Design the underside closure of a small welding carriage that runs on rails. It also carries the electrics. Sizes in mm: x from the centreline, y forward, z up from the plate.

- Four pads inside the housing's side walls take M4 screws from outside at y −33 and 62, z 56. Pad faces stand at x ±100.5 at z 24 and lean inward 1.5° as they rise.
- Rail tops are at z 14; the gear case's underside is at z 25.
- The housing's rim is at z 24. Inside it the side walls stand at x ±101.5, the rear wall at y −158.5 and the front wall at y 176.5; a nose, x ±69.5 inside, runs on to y 216.5, with corners of radius 16.5.
- Drive wheels: 88 diameter, x ±72 to ±96, axle at y 122, z 54. Rear wheels, forks and pins: x ±67 to ±100, behind y −121; above z 39 the forks, x ±70.7 to ±97.3, reach forward to y −91.
- It carries a 1.05 kg transformer on one M6 screw at (15, −111), and a circuit board on four standoffs at (−38 ± 49, −17 ± 40).
- Fingers must not reach in beside the wheels. It needs an earth point.
- 3,000 a year, in dust and spatter.

One sheet can be floor, sides and chassis at once. I laser cut it from 1.5 mm galvanised steel, which needs no paint and earths well, and bend up two flanges.

The floor lies at z 22.5, which leaves 8.5 mm over the rails and 1 mm under the gear case. The flanges run from y −119 to 84 and lean 1.5° to lie flat on the housing's pads. Each has two 5.4 mm holes for M4 clinch nuts, so the screws go in from outside.

Past the flanges the floor narrows to pass inside the wheels. It widens again ahead of the drive wheels to x ±96. The gaps to the housing there are about 6 mm at most, too small for a finger. Holes for the transformer's screw, four pressed standoffs and an earth stud complete it.

CAD program (build123d, mm):

```python
"""Bottom cover."""

from math import radians, tan
from build123d import *

Y = Vector(0, 1, 0)
Z = Vector(0, 0, 1)
SIDES = (-1, 1)
WIDTH = 210
RIM = 24
WALL, DRAFT = 3.5, 1.5
COVER_EARTH = (60, -30)
COVER_Z, COVER_THICK, COVER_TOP, COVER_BEND, COVER_FLANGE = 22.5, 1.5, 66, 2, (-119, 84)
COVER_PLAN = [(64, -155, 3), (64, COVER_FLANGE[0], 3), (90, COVER_FLANGE[0]), (90, COVER_FLANGE[1]), (67, COVER_FLANGE[1], 3), (67, 160, 3),
              (96, 160, 3), (96, 173, 6), (64, 173, 3), (64, 212, 14)]  # no finger passes beside the wheels
COVER_PLAY = 1  # a side; only the springy ends of its flanges touch the housing, on pads
SIDE_SCREWS, SIDE_SCREW_RISE = (-33, 62), 32
TRANSFORMER_AT = (15, -111)
BOARD_AT = (-38, -17)
BOARD_POINTS = [(a * 49, b * 40) for a in SIDES for b in SIDES]
STANDOFF_POINTS = [(BOARD_AT[0] + x, BOARD_AT[1] + y) for x, y in BOARD_POINTS]
SIDE_WALLS = {s: Rot(0, 0, 90 - s * 90) * Pos(WIDTH / 2, 0, RIM) * Rot(0, -DRAFT, 0) * Pos(0, 0, SIDE_SCREW_RISE) * Rot(0, 90, 0) for s in SIDES}
SIDE_PLACES = {s: [Pos(0, y, 0) * SIDE_WALLS[s] for y in SIDE_SCREWS] for s in SIDES}


def outline(corners, plane=Plane.XY):
    """A polygon; a corner's third number is its radius."""
    with BuildSketch(plane) as sketch:
        with BuildLine():
            Polyline([c[:2] for c in corners], close=True)
        make_face()
        for u, v, radius in (c for c in corners if len(c) == 3):
            fillet(sketch.vertices().sort_by_distance((u, v, 0))[0], radius)
    return sketch.sketch


def level(z):
    return Plane.XY.offset(z)


def drum(d, z0, z1, place=Pos(), mode=Mode.ADD):
    with Locations(place * Pos(0, 0, (z0 + z1) / 2)):
        Cylinder(d / 2, abs(z1 - z0), mode=mode)


def cover_side(z, inset=0):
    """Where the cover's flange lies against the pads of the drafted wall."""
    return WIDTH / 2 - WALL - COVER_PLAY - inset - (z - RIM) * tan(radians(DRAFT))


CLINCH_HOLE, STANDOFF_HOLE = 5.4, 4.2
COVER_HOLES = [*((p, STANDOFF_HOLE) for p in STANDOFF_POINTS), (TRANSFORMER_AT, 6.6), (COVER_EARTH, 4)]

floor = COVER_Z + COVER_THICK
half = [(cover_side(COVER_Z), COVER_Z, COVER_BEND + COVER_THICK), (cover_side(COVER_TOP), COVER_TOP),
        (cover_side(COVER_TOP, COVER_THICK), COVER_TOP), (cover_side(floor, COVER_THICK), floor, COVER_BEND)]
with BuildPart() as cover:
    section = [half[1], half[0], *((-c[0], *c[1:]) for c in half), half[3], half[2]]
    extrude(outline(section, Plane.XZ.offset(-COVER_FLANGE[0])), COVER_FLANGE[1] - COVER_FLANGE[0], dir=Y)
    extrude(outline(COVER_PLAN + [(-c[0], *c[1:]) for c in reversed(COVER_PLAN)], level(COVER_Z)), COVER_THICK, dir=Z)
    for place in SIDE_PLACES[-1] + SIDE_PLACES[1]:
        drum(CLINCH_HOLE, -8, 0, place, Mode.SUBTRACT)
    for at, d in COVER_HOLES:
        drum(d, COVER_Z, floor, Pos(at), Mode.SUBTRACT)

result = cover.part
```
